- Upper front cover of a service humanoid's torso, the face that guests look at.
- Datum: the robot's middle; y back, z above the floor.
- A steel plate behind it has its front at y = −43, with screw holes at x = ±98, z = 1,140 and 1,266. These can be reached from behind.
- The back cover meets it at y = 0.
- Fixed shoulder rings of 104 mm diameter pass through the sides at y = 0, z = 1,335. Air grilles of 52 × 92 mm stand upright in the flanks at y = 0, z = 1,196.
- A darker cover joins below, at z = 1,070 in front and rising to about 1,134 at the sides.
- It carries a lit arc across the breast and a light bar in front of each shoulder, all bonded in.
- The neck needs an opening at least 110 mm wide, down to z = 1,395.
- Knocks and hands only. 300 a year; the tool may have no slides.

No screw should show on this face. Four cored bosses run back from the wall to the steel plate, and tapping screws reach them from behind. The upper two are 28 mm long. Cored only 10 mm deep, each would meet the 3 mm wall as a solid column 6.3 mm thick and leave a sink mark on the face, so their holes are cored 27 mm deep. A plain 2.4 mm pin stands only up to 26 mm, so theirs are 3.4 mm thick over the first 4 mm, which leaves 23 mm of thin pin. The upper two screws are therefore 13 mm long: 3 mm in the plate, 4 mm in the wide mouth and 6 mm of bite.

The cover is 268 mm wide and stands out to y = −101. For that span the wall is 3 mm thick. PC-ABS takes knocks and paint well.

Shoulder rings and grilles are centred on y = 0, and I put the parting there. Each opening is then a half that runs out at the edge, and the tool opens straight forward without slides. Both have 0.8 mm of clearance. The edges toward the neighbouring covers are set back by 0.4 mm, for a seam of 0.8 mm. The lower edge climbs the flanks at 50°. With both covers set back by only 0.4 mm in height, the seam would narrow to 0.5 mm there, so this cover is set back by 0.62 mm in height on the climb. The designer of the darker cover is asked for the same 0.62 mm; with 0.4 mm on that side the seam there is only 0.66 mm wide.

The openings for the arc and the two light bars are also cut straight from the front. They are only 0.08 mm larger all round than their inserts, which leaves a thin line of glue. The neckline is 116 mm wide and goes down to z = 1,390.

CAD program (CadQuery, mm):

```python
"""Chest."""

import math
import cadquery as cq

SHOULDER_Z = 1335
SEAM, DRAFT = 0.4, 1.5  # SEAM: half the gap between covers on the frame
TORSO_ROWS = [(878, -44, 44, -42, 112, 0.6), (915, -60, 60, -68, 130, 0.6), (965, -92, 92, -84, 136, 0.55), (1010, -116, 116, -89, 134, 0.5),
              (1070, -118, 118, -92, 130, 0.5), (1120, -119, 119, -94, 130, 0.49), (1165, -127, 127, -96, 132, 0.46), (1230, -132, 132, -99, 134, 0.44),
              (1290, -134, 134, -101, 134, 0.43), (1340, -134, 134, -95, 126, 0.44), (1386, -132, 132, -77, 104, 0.46), (1406, -106, 106, -57, 88, 0.5),
              (1430, -56, 56, -28, 62, 0.5)]
BOND = 0.08
RING_R = 52
FRAME_FRONT = -40
SHEET = 3.04
TORSO_WALL = 3
CHEST_POSTS = [(x, z) for x in (-98, 98) for z in (1140, 1266)]
VENT_Z = 1196
VENT = (26, 46)


def section(z, x0, x1, y0, y1, flat, slope):
    """The outline at height z. Front and back half lean in from the parting by slope, the draft."""
    x, half, edges = (x0 + x1) / 2, (x1 - x0) / 2, []
    quarter = [(1, 0), (1, 0.2), (1, 0.42), (0.9, 0.6), (flat + 0.14, 0.91), (flat, 1), (flat - 0.2, 1)]
    for far in (y0, y1):
        lean = min(slope * abs(far), 0.5 * half)
        poles = [cq.Vector(x + (half - lean * v) * u, far * v, z) for u, v in quarter + [(-u, v) for u, v in quarter[::-1]]]
        # the points of the uniform cubic B-spline at its knots
        points = [
            poles[0],
            (poles[1] * 3 + poles[2] * 7 + poles[3] * 2) * (1 / 12),
            *[(a + b * 4 + c) * (1 / 6) for a, b, c in zip(poles[2:-4], poles[3:], poles[4:])],
            (poles[-4] * 2 + poles[-3] * 7 + poles[-2] * 3) * (1 / 12),
            poles[-1],
        ]
        tangents = [(poles[1] - poles[0]) * 3, (poles[-1] - poles[-2]) * 3]
        edges.append(cq.Edge.makeSpline(points, tangents=tangents, parameters=[float(k) for k in range(len(points))], scale=False))
    return cq.Wire.assembleEdges(edges)


def even(rows):
    """Rows at even steps, on curves that pass through the given ones and never overshoot them."""
    steps = [math.hypot(b[0] - a[0], 1.5 * max(abs(v - u) for u, v in zip(a[1:5], b[1:5]))) for a, b in zip(rows, rows[1:])]
    rates = [[(v - u) / h for u, v in zip(a, b)] for a, b, h in zip(rows, rows[1:], steps)]
    slopes = [rates[0], *([2 * p * q / (p + q) if p * q > 0 else 0 for p, q in zip(a, b)] for a, b in zip(rates, rates[1:])), rates[-1]]
    out, count = [], len(rows) * 3 // 2 + 1
    for i in range(count):
        s, k = i * sum(steps) / (count - 1), 0
        while k < len(steps) - 1 and s > steps[k]:
            s, k = s - steps[k], k + 1
        t, h = s / steps[k], steps[k]
        out.append([(1 + 2 * t) * (1 - t) ** 2 * a + t * (1 - t) ** 2 * h * p + t * t * (3 - 2 * t) * b + t * t * (t - 1) * h * q
                    for a, b, p, q in zip(rows[k], rows[k + 1], slopes[k], slopes[k + 1])])
    return out


def body(rows, wall=0):
    """A smooth solid through the rows, or with a wall the room inside it, which is open at both ends."""
    rows, wires = even(rows), []
    for k, row in enumerate(rows):
        a, b = rows[max(k - 1, 0)], rows[min(k + 1, len(rows) - 1)]
        steep = [min(math.hypot(1, (b[i] - a[i]) / (b[0] - a[0])), 4) for i in range(1, 5)]
        z = row[0] + bool(wall) * 0.3 * ((k == len(rows) - 1) - (k == 0))
        sides = [row[i + 1] + wall * steep[i] * (-1) ** i for i in range(4)]
        wires.append(section(z, *sides, row[5], slope(1) * max(steep[:2])))
    return cq.Solid.makeLoft(wires)


def rounded(plane, corners):
    """An outline through corners (u, v) or (u, v, radius)."""
    outline = cq.Workplane(plane)
    for i, (u, v, *radius) in enumerate(corners):
        r, corner = radius[0] if radius else 0, cq.Vector(u, v)
        back = (cq.Vector(*corners[i - 1][:2]) - corner).normalized()
        ahead = (cq.Vector(*corners[(i + 1) % len(corners)][:2]) - corner).normalized()
        half = back.getAngle(ahead) / 2
        start, end = corner + back * (r / math.tan(half)), corner + ahead * (r / math.tan(half))
        outline = outline.lineTo(start.x, start.y) if i else outline.moveTo(start.x, start.y)
        if r:
            middle = corner + (back + ahead).normalized() * (r / math.sin(half) - r)
            outline = outline.threePointArc((middle.x, middle.y), (end.x, end.y))
    return outline.close()


FAR, CORE_PIN = 260, 26
LONG_PIN, PIN_FOOT = 27, (3.4, 4)  # a core pin longer than CORE_PIN has a thicker foot: diameter, length


def slope(length, angle=DRAFT):
    return length * math.tan(math.radians(angle))


def window(corners, depth, angle=DRAFT):
    """An opening in x and z, from a depth before the parting out through the cover. The corners run counterclockwise."""
    by, wider = slope(170 - depth, angle), []
    for i, (u, v, *radius) in enumerate(corners):
        a, b, c = (cq.Vector(*p[:2]) for p in (corners[i - 1], (u, v), corners[(i + 1) % len(corners)]))
        n, m = ((q - p).normalized().cross(cq.Vector(0, 0, 1)) for p, q in ((a, b), (b, c)))
        corner = b + (n + m) * (by / (1 + n.dot(m)))
        wider.append((corner.x, corner.y, *radius))
    inner = rounded(cq.Plane.named("XZ", (0, -depth, 0)), corners).val()
    outer = rounded(cq.Plane.named("XZ", (0, -170, 0)), wider).val()
    return cq.Workplane(obj=cq.Solid.makeLoft([inner, outer], True))


def boss(at, room, d=5.8):
    """A boss for a 2.9 tapping screw, from its face toward the wall, and cored down to it as far as a pin will stand. A long pin's foot leaves a wide mouth."""
    x, y, z = at
    reach = cq.Edge.makeLine(cq.Vector(x, y, z), cq.Vector(x, y - FAR, z)).intersect(room).Edges()[0].Length()
    deep = math.floor(min(reach, LONG_PIN))
    wide, foot = PIN_FOOT if deep > CORE_PIN else (0, 0)
    hole = [(1.2, -foot), (1.2 - slope(deep - foot, 0.55), -deep)]
    if foot:
        hole = [(wide / 2, 0), (wide / 2 - slope(foot, 0.55), -foot), *hole]
    outline = [(d / 2, 0), (d / 2 + slope(90, 0.55), -90), (0, -90), (0, -deep), *hole[::-1]]
    return cq.Workplane("XY", origin=at).polyline(outline).close().revolve(360, (0, 0, 0), (0, 1, 0))


FRONT_PLATE_Y = FRAME_FRONT - SHEET
WAIST_LINE = [(-170, 1066), (-86, 1070, 10), (-34, 1132, 30), (-2, 1134), (22, 1133, 20), (60, 1122, 20), (170, 1119)]  # where silver meets dark: y, z
ARMHOLE = cq.Workplane("YZ", origin=(0, 0, SHOULDER_Z)).circle(RING_R + 0.8).extrude(FAR, both=True)


def light_arc(more=0):
    half = [(107 + more, 1226 - more), (92 + more, 1272, 60), (62, 1297 + more, 40)], [(57, 1284 - more, 34), (86 - more, 1264, 55), (103 - more, 1226 - more)]
    corners = [*half[0], *[(-x, *rest) for x, *rest in (*half[0][::-1], *half[1][::-1])], *half[1]]
    return window(corners, 45, 0.6)


def bezel_outline(more=0):
    """In front of the right armhole."""
    return window([(-150, 1290 - more), (more - 105, 1313 - more, 4), (more - 105, 1369 + more, 4), (-150, 1386 + more)], 42 - more, 0.6)


aside = -slope(SEAM, 25)  # half of the 50 degrees at which the edge climbs the flanks: keeps the seam as wide there
lower = rounded("YZ", [*[(y + aside, z + SEAM, *r) for y, z, *r in WAIST_LINE], (170, 900), (-170, 900)][::-1]).extrude(FAR, both=True)
neckline = window([(-72, 1460), (-58, 1390, 14), (58, 1390, 14), (72, 1460)], -5)
vent = cq.Workplane("YZ", origin=(0, 0, VENT_Z)).slot2D(2 * (VENT[1] + 0.8), 2 * (VENT[0] + 0.8), 90).extrude(FAR, both=True)
bezel = bezel_outline(BOND)

inside = body(TORSO_ROWS, TORSO_WALL)
room = cq.Workplane(obj=inside)
for x, z in CHEST_POSTS:
    room = room.cut(boss((x, FRONT_PLATE_Y, z), inside))

keep = cq.Workplane("XY").box(2 * FAR, FAR, 1445 - 1040, centered=(True, False, False)).translate((0, -SEAM - FAR, 1040))

result = (
    cq.Workplane(obj=body(TORSO_ROWS))
    .intersect(keep)
    .cut(lower)
    .cut(ARMHOLE)
    .cut(vent)
    .cut(room)
    .cut(neckline)
    .cut(light_arc(BOND))
    .cut(bezel)
    .cut(bezel.mirror("YZ"))
)
```
